A turbopump's main inlet faces upwards under a mass spectrometer, and a dropped screw would wreck the rotor turning at 60,000 rpm below it. Design the guard that stops a 5 mm ball yet leaves at least three quarters of the throat open, since the port must pass 180 l/s of nitrogen at 1e-7 mbar. It lies in a pocket of 215 × 99 mm with 8 mm corner radii, on a ledge 4 mm below the sealing face and 2 mm wide all round; it must stay below that face, hold without loose parts, come out by hand for washing and stand bake-out at 80 °C, at 600 a year.

At least three quarters of the throat has to stay open, which calls for thin webs: hexagons 4 mm across flats with 0.4 mm between them. The 1,159 cells of 13.9 mm² open 161 cm² of the throat's 200 cm², or 80%. Across its corners a cell measures 4.6 mm, so a 5 mm ball stays out.

The screen is laser-cut from 0.3 mm stainless 304, which is bare, washable and springy. Four folded edges press on the pocket's walls and grip by their spring, so no screws or clips can come loose above the rotor. They rise 3.5 mm from the ledge and end 0.5 mm below the sealing face. They stand 5° open when free, which puts their tips 0.28 mm proud of each wall. Upright edges only 0.04 mm proud would grip too little to rely on: bending scatters by 0.1 mm or more, and at 80 °C the aluminium pocket outgrows the screen by 0.04 mm at each end. A scatter of 0.1 mm and that growth together still leave the open edges 0.14 mm. The thin mesh gives with them, bowing about 2 mm into the throat, so the folds aren't bent back for good.

The folds stop 18 mm short of each corner, because a straight fold cannot follow the pocket's rounded corners. A plain border separates the cells from the fold lines.

CAD program (CadQuery, mm):

```python
"""Main screen. z = 0 is the ledge it lies on; the sealing face is at z = 4."""

import cadquery as cq
from math import cos, radians, sin, sqrt

PORT_LENGTH, PORT_WIDTH, PORT_R = 215, 99, 8
SCREEN_LEDGE = 2
CELL, CELL_WEB, SCREEN_T, SCREEN_BEND, SCREEN_RIM, SCREEN_CORNER, SCREEN_GRIP = 4.4, 0.4, 0.3, 0.4, 3.5, 18, 0.04
SCREEN_SPLAY = 5  # degrees by which the edges stand open before fitting, as drawn here


def around(offset):
    """Length, width and corner radius of the outline that runs round a port's mouth."""
    return PORT_LENGTH + 2 * offset, PORT_WIDTH + 2 * offset, PORT_R + offset


SCREEN_INSET = SCREEN_BEND + SCREEN_T - SCREEN_GRIP  # from the port's wall to the start of the folds


def cell_rows():
    """Each row of the honeycomb as (x of its first cell, y, number of cells)."""
    step, most = CELL * sqrt(3) / 2, int((PORT_LENGTH - 2 * SCREEN_LEDGE) / CELL)
    last = int((PORT_WIDTH / 2 - SCREEN_LEDGE) / step)
    counts = {k: most - (2 if abs(k) == last else k % 2) for k in range(-last, last + 1)}
    return [(-(count - 1) * CELL / 2, k * step, count) for k, count in counts.items()]


def screen_edges():
    """Each folded edge as (direction, distance of its fold from the middle, length)."""
    sides = zip((0, 90, 180, 270), (PORT_LENGTH, PORT_WIDTH) * 2, (PORT_WIDTH, PORT_LENGTH) * 2)
    return [(turn, across / 2 - SCREEN_INSET, along - 2 * SCREEN_CORNER) for turn, across, along in sides]


def fold(distance, length):
    """A folded edge on the +x side: a bend and the rim above it, which leans outward by the splay."""
    outer = SCREEN_BEND + SCREEN_T
    bend, rim = radians(90 - SCREEN_SPLAY), SCREEN_RIM - outer

    def at(r, turn, along=0):
        """The point at radius r after a turn of the bend, and then so far along the rim."""
        return r * sin(turn) + along * cos(turn), outer - r * cos(turn) + along * sin(turn)

    return (
        cq.Workplane("XZ")
        .center(distance, 0)
        .moveTo(0, 0)
        .threePointArc(at(outer, bend / 2), at(outer, bend))
        .lineTo(*at(outer, bend, rim))
        .lineTo(*at(SCREEN_BEND, bend, rim))
        .lineTo(*at(SCREEN_BEND, bend))
        .threePointArc(at(SCREEN_BEND, bend / 2), (0, SCREEN_T))
        .close()
        .extrude(length / 2, both=True)
    )


cell = (
    cq.Workplane("XY")
    .polygon(6, (CELL - CELL_WEB) * 2 / sqrt(3))
    .rotate((0, 0, 0), (0, 0, 1), 90)
    .val()
)
blank_length, blank_width, blank_r = around(-SCREEN_INSET)
blank = (
    cq.Workplane("XY")
    .rect(blank_length - 2 * blank_r, blank_width - 2 * blank_r)
    .offset2D(blank_r)
    .val()
)
cells = [
    cell.moved(cq.Location((x + k * CELL, y, 0)))
    for x, y, count in cell_rows()
    for k in range(count)
]
sheet = cq.Solid.extrudeLinear(cq.Face.makeFromWires(blank, cells), cq.Vector(0, 0, SCREEN_T))

folds = cq.Workplane("XY").newObject(
    [
        fold(distance, length).rotate((0, 0, 0), (0, 0, 1), turn).val()
        for turn, distance, length in screen_edges()
    ]
)
mesh = cq.Workplane(obj=sheet).union(folds, clean=False)

result = mesh
```
